Two of these members run lengthwise along the bottom of a field rover's frame and carry its battery tray. Datum: the tray's underside, at the middle of the member's length.

- Each end meets a 20 mm square cross member; the faces are at 510 mm before and behind the datum.
- The tray rests on top from 172 mm before to 182 mm behind the datum.
- Two 20 mm square uprights stand on it, centred 195 mm before and 205 mm behind. They hang it from the frame above.
- A 20 mm square side member meets its outer side 70 mm behind the datum.
- Load: half of two 24 kg batteries, at 3 g.
- Nothing may hang lower than 25 mm below the tray.
- Outdoors, with mud and spray from below.
- 2 a year.

At 3 g the batteries put 48 × 9.81 × 3 / 2 = 706 N on each rail, over the 400 mm between the uprights. The tray spreads this over 354 mm, so a simple beam sees 706 × (0.4 / 4 − 0.354 / 8) = 39 N·m.

I use 20 × 20 × 1.5 mm square tube in S235. With its rounded corners the section modulus is about 608 mm³, so the stress is 65 MPa against a yield of 235. The size also matches the cross members, so every joint is a flat butt with equal faces to weld, and the tray sits level across the two rails.

The rail is sawn square to 1,020 mm. Welding closes both ends, so one 4.2 mm hole lets the hot air out. It sits at mid-height in a side wall, where bending stresses it least and the tray doesn't cover it. Powder coat goes on after the frame is welded. Left open, the hole would let spray in, and water could stand 6.4 mm deep below it on bare steel. So once the frame is coated and the tube is dry, I close the hole with a sealed 4 × 8 mm pop rivet, made for 1 to 3.5 mm of metal.

The part in CadQuery (millimetres):

```python
"""Keel rail, along x with z up. The origin is the tube's centre, 10 mm below the tray's underside."""

import cadquery as cq

VENT = 4.2  # for welding; a sealed 4 mm pop rivet closes it after coating
HALF_L = 530
TUBE = 20
WALL = 1.5
TUBE_R = 2
IN_L = HALF_L - TUBE


def tube(w, h, length, wall=WALL):
    """Rectangular tube about the x axis, w along y and h along z."""
    bore = (
        cq.Workplane("XY")
        .box(length, w - 2 * wall, h - 2 * wall)
        .edges("|X")
        .fillet(TUBE_R - wall)
    )
    return cq.Workplane("XY").box(length, w, h).edges("|X").fillet(TUBE_R).cut(bore)


vent = cq.Workplane("XZ", origin=(0, -TUBE / 2, 0)).circle(VENT / 2).extrude(-3)

result = tube(TUBE, TUBE, 2 * IN_L).cut(vent)
```
